This lid closes the electronics box of a walking robot and carries its toggle switch.

Datum: the centre of the box's rim.
- Box: 132 x 70 mm outside with 4 mm corners, 127 x 65 mm inside. Corner bosses, 8.4 mm across, have M3 threads at x = ±60.5, y = ±29.5.
- Toggle switch at x = 6, y = 0. Its bush is 6 mm across and 9 mm long with a 2 mm nut. The body below is 13.2 x 7.9 mm and 9.7 mm deep.
- A lead inside rises to 4.1 mm above the rim. The switch's own leads, 150 mm long, must fold away above the electronics.
- A motor ends 49 mm above the rim, and the switch's lever stands 19 mm above its seat.
- A radio works inside.
- The lid has to find its place by itself and come off for service.

One a year; no tooling.

The lid needs depth, because the switch and its folded leads must fit over the electronics. It is 11 mm high with a 2 mm roof, which gives 9 mm of room above the rim. The switch's body then hangs less than 1 mm below the rim, and its lever stays about 21 mm short of the motor.

The thin roof leaves 7 mm of the bush outside for the nut. The switch's hole is 6.3 mm.

A lip, 1.2 mm thick and 2 mm deep, drops inside the box with 0.3 mm of play and follows the corner bosses. It places the lid before any screw is in. Solid columns stand over the bosses, so the screws press on full material and cannot bow the roof.

PA12, printed from powder, needs no mould and does not block the radio. It is printed open side up.

The model, in OpenSCAD:

```openscad
// Lid.

$fn = 96;
eps = 0.01;

clear_3 = 3.4;
box = [132, 70];
box_corner = 4;
box_wall = 2.5;
box_boss_d = 8.4;
lid_h = 11;
lid_roof = 2;
lid_edge = 1.5;
lid_screws = [121, 59];
// thick, deep, play
lip = 1.2;
depth = 2;
play = 0.3;
toggle_at = [6, 0];
toggle_d = 6.3;

module at_corners(size) {
    for (x = [-1, 1], y = [-1, 1])
        translate([x * size[0] / 2, y * size[1] / 2])
            children();
}

// The inside of box and lid, between the corner bosses.
module box_room(inset = 0) {
    difference() {
        square([for (s = box) s - 2 * (box_wall + inset)], center = true);
        at_corners(lid_screws)
            circle(box_boss_d / 2 + inset);
        at_corners([for (s = lid_screws) s + box_boss_d])
            square(box_boss_d, center = true);
    }
}

// A corner of the lid, rounded at its top edge.
module corner_post() {
    rotate_extrude()
        hull() {
            square([box_corner, lid_h - lid_edge]);
            square([box_corner - lid_edge, lid_h]);
            translate([box_corner - lid_edge, lid_h - lid_edge])
                circle(lid_edge);
        }
}

module shell() {
    hull()
        at_corners([for (s = box) s - 2 * box_corner])
            corner_post();
}

difference() {
    union() {
        shell();
        translate([0, 0, -depth])
            linear_extrude(depth + eps)
                box_room(play);
    }
    translate([0, 0, -depth - eps])
        linear_extrude(depth + 2 + 2 * eps)
            box_room(play + lip);
    translate([0, 0, 2])
        linear_extrude(lid_h - lid_roof - 2)
            box_room();
    at_corners(lid_screws)
        translate([0, 0, -depth - eps])
            cylinder(d = clear_3, h = lid_h + depth + 2 * eps);
    translate([toggle_at[0], toggle_at[1], -depth - eps])
        cylinder(d = toggle_d, h = lid_h + depth + 2 * eps);
}
```
